- Side wall of a generator's terminal box. It also carries the voltage regulator, whose trimmers must be reachable with the lid on.
- Heights count from the shaft's axis, lengths from the middle of the box, positive to the rear.
- The box is 414 mm long. At each end a flange lies behind the wall, with M5 threads 12 mm from the end at heights of 79, 262 and 445 mm.
- Below, the wall lies flat on the frame's side. Three M10 frame bolts pass through it at height 0, at −107, +27 and +161 mm.
- The lid's seal lies at 491 mm. One M5 screw comes down in the middle, 12 mm inside the wall's outer face.
- The regulator measures 142 × 107 mm, centred at height 352 mm. Its sheet bracket has feet from 110 to 132 mm on each side of the middle.
- A cover of 242 × 200 mm closes the access, with M5 screws at 202 × 186 mm.
- 1,200 a year, for outdoor use at IP23.

The regulator hangs on this wall, so the opening for the trimmers belongs in it as well. A window of 180 × 160 mm is larger than the regulator all round. A fitter can turn the trimmers or take the whole unit out through it. The cover laps the window by 31 mm at the sides and 20 mm above and below. Enough flat sheet is left beside it for the bracket's feet, which are spot welded on.

The wall is cut from 2 mm DC01. Only its top edge is folded, 23 mm inward, to seat the lid's seal. The ends stay flat because they screw to flanges that are already there.

The lower edge is 13 mm below the axis, so the frame's own bolts clamp the wall through three 11 mm holes and no extra screws are needed.

Five clinch nuts give M5 threads for the cover and the lid, and six 6.6 mm holes pass the end screws. Powder coat protects it outdoors.

CAD program (build123d, mm):

```python
"""Near side panel. The origin lies on the outer face, in the middle of the box at the height of the shaft's axis.
x runs to the front, against the brief's lengths; y runs up, and z into the box."""

from math import cos, radians, sin, tan
from build123d import *

SHAFT_HEIGHT = 270
BRUSHED_EDGE = 0.2
CLEAR = {3: 3.4, 4: 4.5, 5: 5.5, 6: 6.6, 8: 9, 10: 11, 12: 13.5, 16: 16.5}
CLINCH = {4: (5.4, 7.9, 2), 5: (6.4, 8.7, 2), 6: (8.7, 11, 4)}
GUARD_T = 2
INLET_X = 563
INLET_UP = 10
INLET_SCREW_GRID = (160, 170)
HEX_Y = 255
HEX_Z = 223
HEX_LAP_Z = 14
HEX_LEAN = 32.5
SHELL_T, LAP_EDGE_Z = 3, 13
SHELL_BOLT_XS = (255, 368, 502, 636)
BOX_X, BOX_L, BOX_TOP_Z, BOX_T, BOX_FLANGE = 268, 414, 491, 2, 23
BOX_MID_X = BOX_X + BOX_L / 2
BOX_Y = HEX_Y + BOX_T
BOX_BEND = 2 * BOX_T
BOX_SCREW_EDGE, BOX_SCREW_ZS, LID_SCREW_Y = 12, (79, 262, 445), 160
GASKET_SQUEEZED = 2
LID_Z = BOX_TOP_Z + GASKET_SQUEEZED + BOX_T
COVER_Z = 352
COVER_SCREW_GRID = (202, 186)
COVER_WINDOW = (180, 160)
CORE_X = 265
CORE_L = 175
HEAD_GAP = 25
HEAD_L = 48
PAPER_PROUD = 3
LACING_T = 0.3
HEAD_X = CORE_X + CORE_L + HEAD_GAP
TERMINAL_X = 340
TERMINAL_Y = 28
STAND_H = 50
STUD_PITCH = 34
BLOCK_WALL = 8
BLOCK_SCREW_GRID = (51, 3 * STUD_PITCH)
BLOCK_Z = HEX_Z + STAND_H
LEAD_D = 9.2
LEAD_SCREW_GRID = (44, 170)
LEAD_X = HEAD_X + HEAD_L + PAPER_PROUD + LACING_T + LEAD_D / 2
CLIP_X = 565
CLIP_Y = -94
PCB_HOLE_GRID = (115, 80)
CRADLE_DEPTH = 60


def point(x, y, z):
    """A point of the product, with z counted from the axis."""
    return Vector(x, y, SHAFT_HEIGHT + z)


def place(x, y, z, up=(0, 0, 1), along=(1, 0, 0)):
    return Location(Plane(point(x, y, z), x_dir=along, z_dir=up))


def flank(side, x, y, z):
    """On an upright side (-1 near, 1 far), with z outward and y upward."""
    return place(x, side * y, z, (0, side, 0), (-side, 0, 0))


def belly(side, x, up):
    """On a lower slope of the frame, with z outward and y up the slope."""
    c, s = cos(radians(HEX_LEAN)), sin(radians(HEX_LEAN))
    apothem = HEX_Y * c + HEX_LAP_Z * s
    return place(x, side * apothem * c, -apothem * s, (0, side * c, -s), (-side, 0, 0)) * Pos(0, up)


def corners_of(base, grid):
    return [base * Pos(i * grid[0] / 2, j * grid[1] / 2) for i in (-1, 1) for j in (-1, 1)]


def raised(places, by):
    return [p * Pos(0, 0, by) for p in places]


def flipped(places):
    return [p * Rot(180, 0, 0) for p in places]


def behind(places, depth):
    """Where the nuts sit, for screws that pass through this much."""
    return flipped(raised(places, -depth))


def seen_from(base, places):
    """The places in the coordinates of a piece that stands at base."""
    return [base.inverse() * p for p in places]


SIDES = (-1, 1)
ABOUT_FACE = Rot(0, 180, 0)
INLETS = [belly(s, INLET_X, INLET_UP) for s in SIDES]
COVERS = [flank(s, BOX_MID_X, BOX_Y, COVER_Z) for s in SIDES]
SIDE_PANELS = {s: flank(s, BOX_MID_X, BOX_Y, 0) * ABOUT_FACE for s in SIDES}
BLOCK = place(TERMINAL_X, TERMINAL_Y, BLOCK_Z)
LEAD_EXIT = place(LEAD_X, 0, HEX_Z)
CLIP = place(CLIP_X, CLIP_Y, HEX_Z) * Rot(0, 0, -45)
CRADLE = flank(-1, BOX_MID_X, HEX_Y - CRADLE_DEPTH, COVER_Z)
SHELL_BOLTS = [flank(s, x, BOX_Y if x > BOX_X else HEX_Y, 0) for s in SIDES for x in SHELL_BOLT_XS]
INLET_SCREWS = raised([p for inlet in INLETS for p in corners_of(inlet, INLET_SCREW_GRID)], GUARD_T)
COVER_SCREWS = raised([p for cover in COVERS for p in corners_of(cover, COVER_SCREW_GRID)], BOX_T)
PANEL_SCREWS = [flank(s, BOX_MID_X + e * (BOX_L / 2 - BOX_SCREW_EDGE), BOX_Y, z) for s in SIDES for e in SIDES for z in BOX_SCREW_ZS]
LID_SCREWS = [*corners_of(place(BOX_MID_X, 0, LID_Z), (BOX_L - 2 * BOX_SCREW_EDGE, 2 * LID_SCREW_Y)), *(place(BOX_MID_X, s * (BOX_Y - BOX_SCREW_EDGE), LID_Z) for s in SIDES)]
BLOCK_SCREWS = raised(corners_of(BLOCK, BLOCK_SCREW_GRID), BLOCK_WALL)
END_NUTS = behind(PANEL_SCREWS, 2 * BOX_T) + behind(LID_SCREWS[:4], 2 * BOX_T + GASKET_SQUEEZED)
SIDE_NUTS = behind(COVER_SCREWS, 2 * BOX_T) + behind(LID_SCREWS[4:], 2 * BOX_T + GASKET_SQUEEZED)
CLINCHED = {"Lower shell": (4, behind(INLET_SCREWS, GUARD_T + SHELL_T)), "Regulator bracket": (4, flipped(corners_of(CRADLE, PCB_HOLE_GRID))),
            "Upper shell": (5, behind([*corners_of(LEAD_EXIT, LEAD_SCREW_GRID), CLIP], SHELL_T)), "Terminal bracket": (6, behind(BLOCK_SCREWS, BLOCK_WALL + SHELL_T)),
            "Front panel": (5, [p for p in END_NUTS if p.position.X < BOX_MID_X]), "End panel": (5, [p for p in END_NUTS if p.position.X > BOX_MID_X]),
            "Near side panel": (5, [p for p in SIDE_NUTS if p.position.Y < 0]), "Far side panel": (5, [p for p in SIDE_NUTS if p.position.Y > 0])}


def outline(corners):
    """A face through corners (x, y) or (x, y, radius)."""
    spots, stops, edges = [Vector(c[0], c[1]) for c in corners], [], []
    for k, (corner, spot) in enumerate(zip(corners, spots)):
        if len(corner) == 2:
            stops.append((spot, spot))
            continue
        back, on = (spots[k - 1] - spot).normalized(), (spots[(k + 1) % len(spots)] - spot).normalized()
        half, r = radians(back.get_angle(on)) / 2, corner[2]
        stops.append((spot + back * (r / tan(half)), spot + on * (r / tan(half))))
        edges.append(Edge.make_three_point_arc(stops[-1][0], spot + (back + on).normalized() * (r / sin(half) - r), stops[-1][1]))
    edges += [Edge.make_line(stops[k - 1][1], stop[0]) for k, stop in enumerate(stops) if (stop[0] - stops[k - 1][1]).length > 1e-6]
    face = Face(Wire(edges))
    return face if face.normal_at().Z > 0 else -face


def folded(line, t, radii):
    """The section of a sheet that lies on the left of a line, with these inner bend radii."""
    spots = [Vector(*p) for p in line]
    ways = [(b - a).normalized() for a, b in zip(spots, spots[1:])]
    lefts = [Vector(-w.Y, w.X) for w in ways]
    this, other = [line[0]], [tuple(spots[0] + lefts[0] * t)[:2]]
    for k, r in enumerate(radii):
        turns_left = ways[k].cross(ways[k + 1]).Z > 0
        across = spots[k + 1] + (lefts[k] + lefts[k + 1]) * (t / (1 + lefts[k].dot(lefts[k + 1])))
        this.append((*line[k + 1], r + t if turns_left else r))
        other.append((across.X, across.Y, r if turns_left else r + t))
    return outline([*this, line[-1], tuple(spots[-1] + lefts[-1] * t)[:2], *other[::-1]])


def mirrored(half):
    """A line that is symmetric about the y axis, from one half."""
    return [*half, *((-p[0], *p[1:]) for p in half[::-1])]


def drill(places, d, depth):
    """Holes that go down from each place."""
    with Locations(*places):
        Cylinder(d / 2, depth, align=(Align.CENTER, Align.CENTER, Align.MAX), mode=Mode.SUBTRACT)


def clinch_holes(sheet, base, t):
    """The holes for the clinch nuts of a sheet that stands at base."""
    d, seats = CLINCHED[sheet]
    drill(seen_from(base, seats), CLINCH[d][0], t)


def fold_up(start, end, height, brushed=False, ear=0):
    """A box panel's flange on the edge from start to end; the panel lies on the left. Ears run on past both ends of the bend."""
    a, b = Vector(*start), Vector(*end)
    way, half = (b - a).normalized(), (b - a).length / 2
    with BuildPart() as flange:
        extrude(folded([(0, 0), (BOX_BEND, 0), (BOX_BEND, height)], BOX_T, [BOX_T]), half, both=True)
        if brushed:
            chamfer([e for e in flange.edges() if e.center().X > 0.01 and (abs(e.center().Z) > 0.01 or e.center().Y > height - 0.01)], BRUSHED_EDGE)
        if ear:
            with Locations((BOX_T, BOX_BEND)):
                Box(BOX_T, height - BOX_BEND, 2 * (half + ear), align=(Align.MIN, Align.MIN, Align.CENTER))
            if brushed:
                chamfer([e for e in flange.edges() if abs(e.center().Z) > half + ear - 0.01 or e.center().Y > height - 0.01], BRUSHED_EDGE)
        # The root runs on unbroken into the panel
        Box(2 * BRUSHED_EDGE, BOX_T, 2 * half, align=(Align.MAX, Align.MIN, Align.CENTER))
    add(Plane((a + b) / 2, x_dir=(way.Y, -way.X, 0), z_dir=-way) * flange.part)


def brush(part, t):
    """Breaks the edges between the two skins of a sheet and its cut faces."""
    cut = ShapeList(f for f in part.faces() if 2 * f.area < t * sum(e.length for e in f.edges()))
    skins = set((part.faces() - cut).edges())
    chamfer([e for e in cut.edges() if e in skins], BRUSHED_EDGE)


PANEL_TOP_Z = BOX_TOP_Z - BOX_BEND
brushed = True
sheet = "Near side panel"
side = -1
brushed = brushed

base, half = SIDE_PANELS[side], BOX_L / 2
with BuildPart() as part:
    with BuildSketch():
        add(outline(mirrored([(half, -LAP_EDGE_Z), (half, PANEL_TOP_Z)])))
        with Locations((0, COVER_Z)):
            RectangleRounded(*COVER_WINDOW, 6, mode=Mode.SUBTRACT)
    extrude(amount=BOX_T)
    fold_up((half, PANEL_TOP_Z), (-half, PANEL_TOP_Z), BOX_FLANGE)
    if brushed:
        brush(part, BOX_T)
    drill(seen_from(base, PANEL_SCREWS), CLEAR[6], BOX_T)
    drill(seen_from(base, SHELL_BOLTS), CLEAR[10], BOX_T)
    clinch_holes(sheet, base, BOX_T)

result = part.part
```
